- Closes the rear of a robot joint over its drive board and lets two bus cables plug in.
- Datum: the housing's end face, z = 0, outward +z (mm).
- Housing: 47 across, centring land 44.96 across and 1 high; M1.6 threads at (0, ±21).
- Bearing-carrier screw heads at (0, ±17), 3.8 across, up to z 2.7.
- Board: 42 across with flats at y ±18, z 4 to 5; its screw heads reach z 7.
- Two sockets at (8, ±11), 11.6 x 5.2, end at z 9. Their feet, 6.8 wide, end at z 7.7. Pulling a plug must not lift them off the board.
- Each plug has a latch arm on its −y side, 3 wide, standing out 1.3.
- The power stage at (−5, −3) sheds about 1.6 W through a soft pad, 6 x 4 x 2.5.
- Dry rooms only. 800 a year.

The cap is cover, heat sink and cable anchor at once. Aluminium 6061-T6 spreads the 1.6 W from the pad; a plastic lid would hold it in. It is turned from bar, and pocket and openings are milled.

It is 47 mm across and 9 high, so the sockets end flush. The lid is 1.2 mm thick and lies 0.1 mm above the sockets' feet. Its openings are 5.6 mm wide and the feet 6.8, so the lid's edges hold the feet down when a plug is pulled. A notch beside each opening makes room for the latch.

The pocket is 43.5 mm across with flats 37 apart. The flats clear the board by 0.5 mm and leave solid metal for the two M1.6 screws, whose heads are sunk. At the pocket's mouth a 38.5 mm bore, 2 mm deep, clears the heads of the bearing carrier's screws.

The model, in build123d:

```python
"""Cap. The housing's end face, z = 0 in the brief, lies at z = 55 here."""

import math
from build123d import *

BODY = 47  # diameter of the cap and its housing
Z_CAP = 55
Z_TOP = 64
LEAD_IN = 0.3
CAP_SCREW_R, CAP_SINK = 21, 2
SOCKETS = [(8, 11), (8, -11)]
OPENING, LATCH_NOTCH, OPENING_R = (12, 5.6), (5, 2.4), 0.75  # round corners
LEDGE_D = 38.5
Z_LAND, LAND_D = 56, 45
POCKET_D, POCKET_FLATS, POCKET_R, LID = 43.5, 37, 3, 1.2
CLEAR = {1.6: 1.8, 2: 2.4, 2.5: 2.9, 3: 3.4, 4: 4.5, 5: 5.5}  # clearance holes
SINK = {1.6: 3.3, 2.5: 4.8, 3: 6, 5: 9}  # counterbores


def polar(r, angles):
    return [(r * math.cos(math.radians(a)), r * math.sin(math.radians(a))) for a in angles]


CAP_HOLES = polar(CAP_SCREW_R, (90, 270))
C = LEAD_IN
CAP_OUT = [(BODY, Z_CAP), (BODY, Z_TOP, C)]
CAP_IN = [(LAND_D, Z_CAP, 0.2), (LAND_D, Z_LAND), (LEDGE_D, Z_LAND), (LEDGE_D, Z_LAND + 2), (0, Z_LAND + 2)]  # the step clears the bearing carrier's screws


def outline(points):
    """A closed outline of (diameter, z[, chamfer]) as (radius, z), with its chamfers cut."""
    flat = [Vector(p[0] / 2, p[1]) for p in points]
    out = []
    for k, p in enumerate(points):
        ways = [(flat[j % len(flat)] - flat[k]).normalized() * p[2] for j in (k - 1, k + 1)] if len(p) > 2 else [Vector()]
        out += [((flat[k] + w).X, (flat[k] + w).Y) for w in ways]
    return out


def section(outside, inside=None):
    """Half section of a turned piece; without an inside it is solid."""
    inside = inside or [(0, outside[0][1]), (0, outside[-1][1])]
    with BuildSketch(Plane.XZ) as sketch:
        with BuildLine():
            Polyline(outline(outside + inside[::-1]), close=True)
        make_face()
    return sketch.sketch


def holes(places, z, d, depth, point=False):
    """Holes in the piece being built, from the face at z: downward, or upward if depth is negative."""
    tip = math.copysign(0.3 * d, depth) * point
    tool = Solid.revolve(section(sorted([(d, z), (d, z - depth)], key=lambda p: p[1]), sorted([(0, z), (0, z - depth - tip)], key=lambda p: p[1])).face(), 360, Axis.Z)
    with Locations(*places):
        add(tool, mode=Mode.SUBTRACT)


with BuildPart() as part:
    revolve(section(CAP_OUT, CAP_IN + [(0, Z_TOP)]))
    with BuildSketch(Plane.XY.offset(Z_LAND)) as pocket:  # room for the board
        Circle(POCKET_D / 2)
        Rectangle(BODY, POCKET_FLATS, mode=Mode.INTERSECT)
        fillet(pocket.vertices().filter_by(lambda v: abs(v.Y) > 1), POCKET_R)
    extrude(amount=Z_TOP - LID - Z_LAND, mode=Mode.SUBTRACT)
    with BuildSketch(Plane.XY.offset(Z_TOP)):
        with Locations(*SOCKETS):
            RectangleRounded(*OPENING, OPENING_R)
            with Locations((0, -OPENING[1] / 2)):
                RectangleRounded(LATCH_NOTCH[0], 2 * LATCH_NOTCH[1], OPENING_R)
    extrude(amount=-LID, mode=Mode.SUBTRACT)
    holes(CAP_HOLES, Z_TOP, CLEAR[1.6], Z_TOP - Z_LAND)
    holes(CAP_HOLES, Z_TOP, SINK[1.6], CAP_SINK)

result = part.part
```
